A hoist hangs from a boom made of an upright post and a level beam. One part on the boom's flat side shall stiffen the corner, carry a control box and keep the hoist from swinging.

Sizes in mm; x from the last pivot, z from the link's underside:
- Post: 60 square, centred on x = 245, from z = 115. Beam: 60 square, centred on z = 590.
- Box, about 4 kg: M5 screws at x = 286 and 480, z = 153 and 348; it covers z = 63 to 363. Their ends must stay free.
- Hoist: an 8 mm shoulder screw at (579, 394). Hold it level against 23 N, but carry none of its weight.
- The hoist's motor begins at z = 423 beyond x = 573.
- Corner moment about 0.5 kN·m. Every kilogram counts against tipping.

60 a year.

All three jobs lie in one plane, so one flat plate does them: 6 mm S355, cut by laser and welded to post and beam, which it overlaps by 45 mm. Six millimetres is also enough thread for the M5 screws. The nearer ones have their centres 11 mm beside the post, where their ends are free.

The plate is 268 × 475 mm. A window of 148 × 345 mm with 25 mm corners takes out 2.4 kg and leaves a frame that still braces the corner.

A 28 mm wide arm reaches out to the hoist's screw, above the box and 15 mm below the motor. Its slot is 8.5 mm wide and 16 mm high. The screw is held level with 0.5 mm of play but can move 4 mm up or down, so the hoist's weight never rests on the plate. The arm's root has 6 mm fillets.

The model, in CadQuery:

```python
"""Boom web, drawn flat: x is the brief's x, y is the brief's z, and z runs from the post's face out to the box."""

import cadquery as cq

LINK_3 = 680
LINK_H = 100
SOCKET_X = 245
POST_H = 60
HOIST_Z = 418
LUG_TOP = 139
LUG_GAP = 3
BEAM_Z = HOIST_Z + LUG_TOP + LUG_GAP + POST_H / 2
WEB_T = 6
WEB = [(SOCKET_X - 15, LINK_H + 30), (498, LINK_H + 30), (498, BEAM_Z + 15), (SOCKET_X - 15, BEAM_Z + 15)]
UPPER_BOX_AT = (368, 213)
UPPER_FIXING = [(x, y) for y in (-60, 135) for x in (-82, 112)]  # beside the post, so that the screws' ends are free
WEB_TAP_D = 5
WEB_TAPS = [(UPPER_BOX_AT[0] + x, UPPER_BOX_AT[1] + y) for x, y in UPPER_FIXING]
CHAIN_R = 22.9
TORQUE_AT = (-124, 24)
TORQUE_ARM = 28
TORQUE_SLOT = (16, 8.5)


def block(x0, x1, y0, y1, z0, z1, r):
    return (
        cq.Workplane("XY", origin=((x0 + x1) / 2, (y0 + y1) / 2, z0))
        .rect(x1 - x0, y1 - y0)
        .extrude(z1 - z0)
        .edges("|Z")
        .fillet(r)
    )


(x0, z0), (x1, _), (_, z1), _ = WEB
eye = (LINK_3 + CHAIN_R + TORQUE_AT[0], HOIST_Z - TORQUE_AT[1])
arm_r = TORQUE_ARM / 2

arm = (
    cq.Workplane("XY")
    .moveTo(x1, eye[1] - arm_r)
    .lineTo(eye[0], eye[1] - arm_r)
    .threePointArc((eye[0] + arm_r, eye[1]), (eye[0], eye[1] + arm_r))
    .lineTo(x1, eye[1] + arm_r)
    .close()
    .extrude(WEB_T)
)
web = (
    block(x0, x1, z0, z1, 0, WEB_T, 10)
    .union(arm)
    .edges("|Z")
    .edges(cq.selectors.BoxSelector((x1 - 1, eye[1] - arm_r - 1, -1), (x1 + 1, eye[1] + arm_r + 1, WEB_T + 1)))
    .fillet(WEB_T)
)
slot = cq.Workplane("XY").center(*eye).slot2D(*TORQUE_SLOT, angle=90).extrude(WEB_T)
taps = cq.Workplane("XY").pushPoints(WEB_TAPS).circle(WEB_TAP_D / 2).extrude(WEB_T)

result = (
    web.cut(slot)
    .cut(block(x0 + 75, x1 - 45, z0 + 45, z1 - 85, 0, WEB_T, 25))
    .cut(taps)
)
```
